- A 7-inch propeller for a drone motor; it turns anticlockwise seen from above and pushes air down.
- Datum: the motor's seating face, 12.5 mm across, on the axis.
- A 5 mm stud rises 16.5 mm from it, threaded from 5 mm up. A nut 7 mm high with a 10.4 mm flange clamps the propeller with about 350 N.
- The motor's rim, out to radius 16.7, lies 1.8 mm below the seat.
- The nearest fixed part is 94 mm from the axis.
- Thrust: 9.9 N for minutes, 20 N for seconds. The motor gives 0.18 N m continuously, 0.33 N m at its peak, and up to about 22,000 rpm under load.
- It hits grass and twigs, and is replaced often.
- The shop's moulding doesn't fill broad walls under 1 mm.
- 2,000 a year, plus spares.

Twisted blades in these numbers mean injection moulding, and polycarbonate is tough enough to survive knocks.

The diameter is 177.8 mm, which leaves 5 mm to the nearest fixed part. Three blades with a pitch of 88.9 mm need an estimated 0.24 N m at 21,900 rpm for 20 N, inside the motor's peak.

The chord is widest, 19.8 mm, at radius 32. Thickness falls from 3 mm at radius 14 to 1.2 mm at the tip. The sections keep a round 1.1 mm nose, and thin to a 0.4 mm trailing edge only in the last 2 mm, so that the mould fills. Near the hub the blades untwist and flare into it, which avoids a notch at the most loaded place.

The hub is 13 mm across and 7 mm high, so the nut grips fully on the thread. Its 5.1 mm bore widens slightly downward for draft. Three small pockets open from below.

CAD program (FreeCAD, mm):

```python
"""Propeller CCW."""

import math
import FreeCAD as App
import Part
from FreeCAD import Vector

PROP_D, PROP_PITCH, BLADES = 177.8, 88.9, 3
HUB_D, HUB_H, HUB_BORE, HUB_DRAFT = 13, 7, 5.1, 0.08
HUB_POCKET_D, HUB_POCKET_H, HUB_POCKET_R = 1.8, 4.5, 4.5
ROOT_ANGLE, ROOT_R, CAMBER = 31, 12, 0.035  # inside ROOT_R the blade untwists, and flares into the hub
NOSE_D, TRAILING_EDGE, TAPER_L = 1.1, 0.4, 2  # the section stays as thick as its round nose up to the taper, so that the mould fills
BLADE = [(3.5, 4, 8, 4.4, 2.9), (6.2, 5.1, 10.5, 5.3, 2.9), (6.8, 4.6, 9.8, 4.6, 2.9), (7.8, 4.4, 9.6, 3.9, 2.9), (10, 4.6, 10.8, 3.5, 2.9),
         (14, 5.6, 13.4, 3, 2.7), (22, 7.2, 17.6, 2.3, 2.0), (32, 8.2, 19.8, 1.9, 2.3),
         (44, 8.2, 18.0, 1.6, 3.2), (56, 7.2, 14.8, 1.4, 3.9), (68, 5.4, 11.8, 1.25, 4.6), (78, 3.3, 9.0, 1.2, 5.1), (85, 1.2, 6.6, 1.2, 5.4),
         (PROP_D / 2 - 0.1, -0.9, 4, 1.2, 5.5)]
CHORD_STEPS = (0, 0.006, 0.025, 0.07, 0.17, 0.35, 0.6, 0.8, 0.92, 1)
Z = Vector(0, 0, 1)


def blade_line(station, face):
    """Points from the leading to the trailing edge: face 1 the back, -1 the underside, 0 the camber line."""
    radius, lead, chord, thickness, height = station
    angle = min(math.atan(PROP_PITCH / (2 * math.pi * radius)), math.radians(ROOT_ANGLE * min(1, radius / ROOT_R)))
    points = []
    for u in CHORD_STEPS:
        nose = NOSE_D * math.sqrt(1 - math.exp(-4 * u * chord / NOSE_D))
        belly = (thickness - NOSE_D) * math.sqrt(27 * u) * (1 - u) / 2  # thickest at a third of the chord
        taper = (NOSE_D - TRAILING_EDGE) * max(0, 1 - (1 - u) * chord / TAPER_L) ** 2
        rise = (4 * CAMBER * chord * u * (1 - u) + face * (nose + belly - taper) / 2) / math.cos(angle)
        ahead = lead - u * chord * math.cos(angle)
        turn = ahead / radius
        place = (radius * math.cos(turn), radius * math.sin(turn)) if BLADE[0][0] < radius < ROOT_R else (radius, ahead)  # the root's sections lie round the hub
        points.append(Vector(*place, height + (0.5 - u) * chord * math.sin(angle) + rise))
    return points


def blade_section(station):
    points = blade_line(station, 1)[:0:-1] + blade_line(station, -1)
    steps = [math.sqrt(u) for u in CHORD_STEPS]
    aerofoil = Part.BSplineCurve()
    aerofoil.interpolate(Points=points, Parameters=[1 - s for s in steps[:0:-1]] + [1 + s for s in steps])
    return Part.Wire([aerofoil.toShape(), Part.makeLine(points[-1], points[0])])


blade = Part.makeLoft([blade_section(station) for station in BLADE], True, False, False, 8)
blades = [blade.rotated(Vector(), Z, i * 360 / BLADES) for i in range(BLADES)]

hub = Part.makeCone(HUB_D / 2 + HUB_DRAFT, HUB_D / 2, HUB_H)
hub.rotate(Vector(), Z, 180 / BLADES)

bore = Part.makeCone(HUB_BORE / 2 + HUB_DRAFT, HUB_BORE / 2, HUB_H)
pocket = Part.makeCone(HUB_POCKET_D / 2, HUB_POCKET_D / 2 - HUB_DRAFT, HUB_POCKET_H, Vector(HUB_POCKET_R, 0, 0))
pockets = [pocket.rotated(Vector(), Z, (i + 0.5) * 360 / BLADES) for i in range(BLADES)]

result = hub.multiFuse(blades).cut([bore] + pockets)
Part.show(result)
```
